A robot joint is locked by a small pin that rises into the path of a six-armed wheel on the motor shaft. Heights count from the deck the pin works in.
- Guide: hardened bush, bore 5 mm, outside 8, top at +3.5, lower end at −6.5 in the shorter of two versions.
- Wheel: from +7.3 to +8.8; its arm tips end 2.25 mm from the pin's axis. Free, they must pass; locked, they must be caught.
- Return spring round the bush: 8.4 inside, 9.3 outside, its top at +4 when free and +7 when locked.
- A 3 mm plunger pushes from above, from +14.5 down to +11.5, through a 4.5 mm hole in a cover whose underside is at +10.9.
- Motor windings begin at −8.
- Side load from the wheel: 75 N, with knocks. Dry, some lining dust.
- 18,000 a year.

The pin has to clear the arms and catch them within 3 mm of travel, so I give it a collar between two thinner ends. The collar is 10 mm across and 2.5 thick. Free, its top is at 6.5, 0.8 below the wheel; locked, it spans 7 to 9.5 and covers the wheel's full thickness. Its underside also covers the 9.3 mm spring.

Above it a 3.5 mm stem passes the arm tips with 0.5 to spare and meets the plunger. Below, the guide is 4.96 mm across and 11 long. That leaves 7.5 mm in the bush when locked and stays 1 mm off the windings when free.

The 75 N acts about 4.6 mm above the bush: 345 N mm, or 29 MPa in the guide, which leaves room for knocks. A wire blank with one collar suits cold heading at 18,000 a year. 42CrMo4 is hardened to 42 HRC, and only the guide is ground.

The part in build123d (millimetres):

```python
"""Brake pin. z = 0 is the collar's underside, which stands 4 above the deck when free and 7 when locked."""

from build123d import *

FIT = 0.02
PIN_GUIDE = 5
PIN_FOOT = 11
COLLAR = 10
COLLAR_T = 2.5
PIN_STEM = 3.5
PIN_HEAD = 5


def half_section(points):
    """A sketch through (radius, z) points, to be revolved about z."""
    with BuildSketch(Plane.XZ) as section:
        Polygon(*points, align=None)
    return section.sketch


def turned(profile):
    outside, bore = profile
    return half_section([*outside, *bore[::-1]])


def brake_pin_profile():
    guide, top = PIN_GUIDE / 2 - FIT, COLLAR_T + PIN_HEAD
    return ([(guide - 0.3, -PIN_FOOT), (guide, 0.3 - PIN_FOOT), (guide, 0), (COLLAR / 2, 0), (COLLAR / 2, COLLAR_T), (PIN_STEM / 2, COLLAR_T), (PIN_STEM / 2, top)], [(0, -PIN_FOOT), (0, top)])


with BuildPart() as pin:
    revolve(turned(brake_pin_profile()), Axis.Z)

result = pin.part
```
